- Carries one phase of an 800 A busway past five tap points, where plugs clip onto both faces from above.
- Joint bolts are 3048 mm apart. Round each, a ring 47 mm across must stay free. Flat copper plates reach 60 mm from the bolt and clamp both faces of the bar's end.
- Neighbouring phases lie 20 mm away, centre to centre. Steel plates above and below are 85 mm apart; each edge needs at least 2 mm of insulation.
- Loss: at most 60 W a metre, hot.
- Fault: 47 N a mm sideways. The lower edge is held throughout, the upper one except for 121 mm at each tap.
- Contact faces must not oxidise. The works' tin bath is too short for this length.
- 3,000 a year.

A plain length of round-edged bar does the whole job: aluminium 6101-T6, 6.35 x 80 mm, bought tinned because it can't go through the bath here, and sawn to 3000 mm. The cut ends stay bare; current passes through the faces.

The section is 500 mm². Hot, that is 0.08 mΩ a metre, and 800² x 0.08 mΩ gives 51 W. A bar 60 mm high would lose 68 W and miss the limit.

Each end stops 24 mm from the joint bolt. It clears the ring and leaves 36 mm of lap under the copper plates.

In a fault the bar bends between its held edges: 47 x 80 / 8 = 470 N mm for each mm of length, or 70 MPa, and by estimate about 110 at a tap. The alloy yields near 170. The edges' 3 mm radius leads a plug's jaws on and spares the insulation a sharp corner.

The model, in build123d:

```python
"""Phase bar."""

from build123d import *

SECTION = 3048  # from joint bolt to joint bolt
BAR_T, BAR_H, BAR_R = 6.35, 80, 3  # 500 mm2 of aluminium, 1.6 A/mm2
BAR_SETBACK = 24  # bar ends from the joint bolt


def across(y=0):
    """The plane of the duct's cross-section at y; its sketch axes are x and z, and it faces -y."""
    return Plane.XZ.offset(-y)


def bar_section(plane):
    with BuildSketch(plane) as section:
        RectangleRounded(BAR_T, BAR_H, BAR_R)
    return section.sketch


with BuildPart() as bar:
    extrude(bar_section(across()), SECTION / 2 - BAR_SETBACK, both=True)

result = bar.part
```
